Please design the shaft that joins a reducer's last gear to a wheel pressed on glass by suction. Heights are from the lower face of the lower bearing, with the wheel below.

- Lower bearing 8 x 16 x 5, z 0 to 5. Upper bearing 6 x 13 x 5, z 20.4 to 25.4. Both slide in their housings.
- Steel gear: hub 11.4 mm across, z 8 to 20.2.
- ABS wheel: hub 13 mm across, z -14.2 to -0.4. Its floor, z -11.5 to -9.5, lies against the shaft's end and has a 3.4 mm hole. The wheel must come off from below for service.

Torque reaches 2.4 N m both ways at 24 rpm. The gear's teeth push sideways with 150 N at z 14.9. Suction pushes the wheel upwards with 39 N. When the machine is lifted, the shaft must not drop out. The lower end is exposed to water and mild cleaner. Quantity: 120,000 a year.

Water at the wheel's end calls for stainless, and 303 turns and taps well. Both bearing seats are turned in one chucking, 0.006 mm over 8 and 6 mm, so the inner rings press on and run true to each other.

The step from 8 to 6 mm at z 20.4 is the shoulder that carries the 39 N into the upper bearing. An E-clip in a 6 mm groove just above the lower bearing keeps the shaft from dropping out.

Torque passes through squares, which need no keys and let gear and wheel slide on: 6.5 mm across flats for the gear, 6 for the wheel, both milled from the 8 mm round. The gear's flats end at z 8 in a step that it rests on. The wheel's flats stop 0.2 mm short of the bearing.

Torsion at the groove is 16 x 2,400 / (π x 6³) = 57 MPa, and about the same in the wheel's square: well within 303. An M3 thread 8 mm deep in the lower end takes the wheel's screw.

CAD program (FreeCAD, mm):

```python
"""Output shaft. The lower face of the lower bearing, the brief's z 0, lies at z 19 here."""

import FreeCAD as App
import Part
from FreeCAD import Vector

LOWER_BEARING, LOWER_BEARING_Z = (8, 16, 5), 19  # 688
UPPER_BEARING, UPPER_BEARING_Z = (6, 13, 5), 39.4  # 686
SHAFT_Z, WHEEL_FLATS_Z, GEAR_FLATS_Z = (9.5, 44.4), 18.8, 27
WHEEL_SQUARE, GEAR_SQUARE = 6, 6.5  # across flats
CLIP_GROOVE_D = 6
CLIP_GROOVE_W = 0.8
WHEEL_THREAD, WHEEL_THREAD_DEPTH = 3, 8


def block(x0, x1, y0, y1, z0, z1):
    return Part.makeBox(x1 - x0, y1 - y0, z1 - z0, Vector(x0, y0, z0))


def turned(points):
    """A solid of revolution from corners (r, z)."""
    corners = [Vector(r, 0, z) for r, z in points]
    face = Part.Face(Part.makePolygon(corners + corners[:1]))
    return face.revolve(Vector(0, 0, 0), Vector(0, 0, 1), 360)


def around(count, shape):
    return [shape.rotated(Vector(0, 0, 0), Vector(0, 0, 1), 360 * k / count) for k in range(count)]


CLIP_Z = LOWER_BEARING_Z + LOWER_BEARING[2]
SHAFT_D, JOURNAL_D = LOWER_BEARING[0] + 0.006, UPPER_BEARING[0] + 0.006  # k6; clip and shoulder take the thrust

(low, high), r, journal, groove = SHAFT_Z, SHAFT_D / 2, JOURNAL_D / 2, CLIP_GROOVE_D / 2
shaft = turned([(0, low), (r - 0.5, low), (r, low + 0.5), (r, CLIP_Z), (groove, CLIP_Z), (groove, CLIP_Z + CLIP_GROOVE_W), (r, CLIP_Z + CLIP_GROOVE_W),
                (r, UPPER_BEARING_Z - 0.3), (r - 0.3, UPPER_BEARING_Z), (journal, UPPER_BEARING_Z), (journal, high - 0.4), (journal - 0.4, high), (0, high)])
for across, z0, z1 in ((WHEEL_SQUARE, low - 1, WHEEL_FLATS_Z), (GEAR_SQUARE, GEAR_FLATS_Z, high)):
    for flat in around(4, block(-5, 5, across / 2, 5, z0, z1)):
        shaft = shaft.cut(flat)
tap_drill, depth = (WHEEL_THREAD - 0.5) / 2, low + WHEEL_THREAD_DEPTH
shaft = shaft.cut(turned([(0, low - 1), (WHEEL_THREAD / 2, low - 1), (WHEEL_THREAD / 2, depth), (tap_drill, depth), (tap_drill, depth + 1.5), (0, depth + 2.25)]))

result = shaft.removeSplitter()
Part.show(result)
```
